The pump lever of a hand-operated jack has a removable handle, a steel tube 20 mm across. Design the holder that it slips into.

The holder sits on two steel cheeks, each 3 mm thick and 12.8 mm apart inside. Their straight top edges are 50 mm long and parallel to the handle. Take the rear end of those edges as datum. The oil reservoir is close behind at the top of the stroke, so nothing may stand more than 3 mm behind the datum.

Allow 350 N across the handle's end, 400 mm in front of the holder's mouth, many thousand times. The operator pulls the tube out by hand, without tools, and it must not slide through to the back. We make 150 a year, and the cheeks are S355.

A blind sleeve holds the tube and stops it. It is turned from S355 bar, which welds readily to the S355 cheeks, and is painted after welding.

The 20.5 mm bore gives 0.5 mm of play for pulling out by hand. It is 62 mm deep, with a 4 mm floor. Depth matters: 350 N at 400 mm becomes a couple of about 2.3 kN at the floor and 2.6 kN at the mouth, and a shorter hold would raise both.

The outside is 25 mm, wider than the 12.8 mm gap, so the round sleeve beds on the cheeks' inner edges and leaves a corner outside for the weld. With 2 mm behind the cheeks, 14 mm overhangs at the front. The mouth force bends that end with 36 Nm, about 43 MPa.

The rear rim has a 2 mm chamfer, towards the reservoir.

The part in CadQuery (millimetres):

```python
"""Socket sleeve, mouth up; z = 0 is its closed rear end, 2 mm behind the datum."""

import cadquery as cq

SLEEVE_D = 25
SLEEVE_L = 66
SLEEVE_BORE = 20.5
SLEEVE_FLOOR = 4

result = (
    cq.Workplane("XY")
    .circle(SLEEVE_D / 2)
    .extrude(SLEEVE_L)
    .faces("<Z")
    .chamfer(2)
    .faces(">Z")
    .chamfer(0.5)
    .cut(
        cq.Workplane("XY", origin=(0, 0, SLEEVE_FLOOR))
        .circle(SLEEVE_BORE / 2)
        .extrude(SLEEVE_L - SLEEVE_FLOOR)
    )
)
```
